This part clamps a 35 mm aluminium tube, wall 2.5 mm, against a bracket on a vacuum gripper tool. The tube carries arms that are re-set at their own clamps, so this joint is seldom opened.

Measured from the tube's axis and the bracket's centre:
- The bracket has M6 tapped holes 73 mm either way along the tube and 23 mm above and below it, 21 mm deep.
- The bracket's face stops 0.5 mm short of the axis. The two faces must stay 1 mm apart when tight.
- The bracket holds the tube only beyond 55 mm from its centre, and this part should press on the tube in the same places.
- The tube tips with up to 120 N m and pulls down with 320 N.
- Hoses and cables hang across the front and must not catch on screw heads.

One per tool, 100 tools a year.

I mill it from 6061 flat bar: a block 170 x 60 x 21 mm with a half bore for the tube. A recess of 110 x 50 mm takes the middle out, so the cap bears only on a 30 mm land at each end, opposite the bracket's. The clamp force then stays beside the screws and doesn't have to bend the cap's middle. The lands are 140 mm apart between centres, so 120 N m puts about 860 N on each.

The recess leaves a 3 mm floor and 5 mm side walls, and saves weight. Over the tube at the ends there is 4 mm.

The M6 heads sit in counterbores 10.5 mm across and 6.5 mm deep, just below the surface, and the front edges have a 1 mm chamfer, so hoses slide over. Under each head 14.5 mm is left, and an M6 x 25 then reaches 9.5 mm into the bracket.

The part in CadQuery (millimetres):

```python
"""Bracket cap. The tube's axis lies along x at z = 0; y points up, and z to the front, away from the bracket."""

import cadquery as cq

M6_CLEAR = 6.6
RAIL_D = 35
GAP = 1
BRACKET_LENGTH = 170
BRACKET_HEIGHT = 60
BRACKET_CAP = 21
BRACKET_PITCH_X, BRACKET_PITCH_Z, BRACKET_HEAD_D, BRACKET_HEAD_DEPTH = 146, 46, 10.5, 6.5
BRACKET_CHAMFER = 1
RECESS_LENGTH, RECESS_WIDTH, RECESS_RADIUS, RECESS_FLOOR = 110, 50, 9, RAIL_D / 2 + 1  # the halves grip at their screws only
BRACKET_SCREWS = [(x * BRACKET_PITCH_X / 2, y * BRACKET_PITCH_Z / 2) for x in (-1, 1) for y in (-1, 1)]


def rail_seat():
    recess = (
        cq.Workplane("XY")
        .rect(RECESS_LENGTH, RECESS_WIDTH)
        .extrude(RECESS_FLOOR)
        .edges("|Z")
        .fillet(RECESS_RADIUS)
    )
    rail = cq.Workplane("YZ").circle(RAIL_D / 2).extrude(BRACKET_LENGTH / 2, both=True)
    return recess.union(rail)


result = (
    cq.Workplane("XY", origin=(0, 0, GAP / 2))
    .box(BRACKET_LENGTH, BRACKET_HEIGHT, BRACKET_CAP, centered=(True, True, False))
    .faces(">Z")
    .edges()
    .chamfer(BRACKET_CHAMFER)
    .cut(rail_seat())
    .faces(">Z")
    .workplane(origin=(0, 0, 0))
    .pushPoints(BRACKET_SCREWS)
    .cboreHole(M6_CLEAR, BRACKET_HEAD_D, BRACKET_HEAD_DEPTH)
)
```
